Customers plug their own signals and compressed air into a robot's upper arm, at the root of the forearm. A holder is needed for the three outlets.

- It mounts on a machined vertical face that looks forward, with two M5 threads, one 28 mm above the other. The lower one is the datum. The face ends 7 mm outboard of it.
- In front of the face turns the forearm, a tube 100 mm across. Its axis lies 63 mm inboard of the datum and 14 mm above it.
- Two electrical outlets sit 19 mm outboard of the datum, 26 and 47 mm below it. An air coupling sits 19 mm outboard and 68 mm below.
- All three have M12 × 0.75 threads, 12 to 14 mm long, which point forward. Their collars, up to 18 mm across, and their cables lie behind.
- Someone tugging at a plug may pull with 100 N, forward or back.
- Hoses and workpieces brush past on the outboard side.
- Spatter and dust. Quantity 1,000 a year.

The outlets hang up to 68 mm below the lower screw, so the holder is a cantilever. As a flat strip of 2 mm steel, 43 mm wide, it would see 100 × 68 / 28.7 = 237 N/mm², which is the yield point of S235. A flat strip of 3 mm would bring that down to 105 N/mm², but would leave the plugs bare. A fold makes the 2 mm sheet strong enough and shields them too. With a 40 mm leg along the outboard edge, the same pull gives about 10 N/mm² in bending.

Twist gives more, because the screws sit 34 mm inboard of the leg. They hold the pull's moment as 100 × 68 / 28 = 243 N each way. With a torsion constant of 81 × 2³ / 3 = 216 mm⁴, the sheet between them sees 243 × 34 × 2 / 216 = 76 N/mm² of shear. That is as hard on the steel as about 130 N/mm² of tension, and still well under its yield point.

The leg points forward. It therefore also stands between the plugs and whatever brushes past.

The angle is 124 mm long, enough for both screws and all three outlets. Its inner edge, 8 mm inboard of the screws, stays 5 mm clear of the turning forearm, and the outlets' collars pass the end of the mounting face by 3 mm. The outlets screw straight into the sheet. The fine 0.75 mm pitch gives them between two and three turns in 2 mm.

One laser-cut blank with one bend needs no special tool. The inside radius is 3 mm, one and a half times the thickness. Tapping, tumbling and paint follow.

The part in FreeCAD (millimetres):

```python
"""User bracket. An angle at the root of the forearm: x across the arm from the forearm's axis, with outboard negative; y up from the angle's middle; z forward from the mounting face. The datum, the lower screw, is at x = -63, y = 18."""

import math
import FreeCAD as App
import Part
from FreeCAD import Vector

CLEAR = {2.5: 2.9, 3: 3.4, 4: 4.5, 5: 5.5, 6: 6.6, 8: 9, 10: 11, 12: 13.5, 16: 18}
USER_BRACKET, USER_BRACKET_SCREWS, USER_OUTLETS, AIR_OUTLET = (88, 124), [(-63, 106), (-63, 134)], [(-82, 59), (-82, 80)], (-82, 38)


def shifted(places, by):
    return [(p[0] + by[0], p[1] + by[1], *p[2:]) for p in places]


def folded(path, width, thickness):
    """A strip along y, bent at an inner radius of 1.5 thicknesses; path holds the (x, z) corners of its underside."""
    (left, top), (_, bottom), (right, _) = path
    radius = 1.5 * thickness
    outer = radius + thickness
    x, z = left + outer, bottom + outer  # the bend's centre

    def point(px, pz):
        return Vector(px, -width / 2, pz)

    def on_bend(r):
        return point(x - r * math.sqrt(0.5), z - r * math.sqrt(0.5))

    edges = [
        Part.LineSegment(point(left, top), point(left, z)),
        Part.Arc(point(left, z), on_bend(outer), point(x, bottom)),
        Part.LineSegment(point(x, bottom), point(right, bottom)),
        Part.LineSegment(point(right, bottom), point(right, bottom + thickness)),
        Part.LineSegment(point(right, bottom + thickness), point(x, bottom + thickness)),
        Part.Arc(point(x, bottom + thickness), on_bend(radius), point(left + thickness, z)),
        Part.LineSegment(point(left + thickness, z), point(left + thickness, top)),
        Part.LineSegment(point(left + thickness, top), point(left, top)),
    ]
    profile = Part.Face(Part.Wire([e.toShape() for e in edges]))
    return profile.extrude(Vector(0, width, 0))


def holes(places, d, depth):
    """Through holes, up from the mounting face."""
    return [Part.makeCylinder(d / 2, depth, Vector(x, y, 0)) for x, y in places]


part = folded([(-98, 40), (-98, 0), (-55, 0)], USER_BRACKET[1], 2)
part = part.cut(holes(shifted(USER_BRACKET_SCREWS, (0, -USER_BRACKET[0])), CLEAR[5], 2))
part = part.cut(holes(shifted([*USER_OUTLETS, AIR_OUTLET], (0, -USER_BRACKET[0])), 12, 2))  # the sockets' back nuts are left off

result = part
Part.show(result)
```
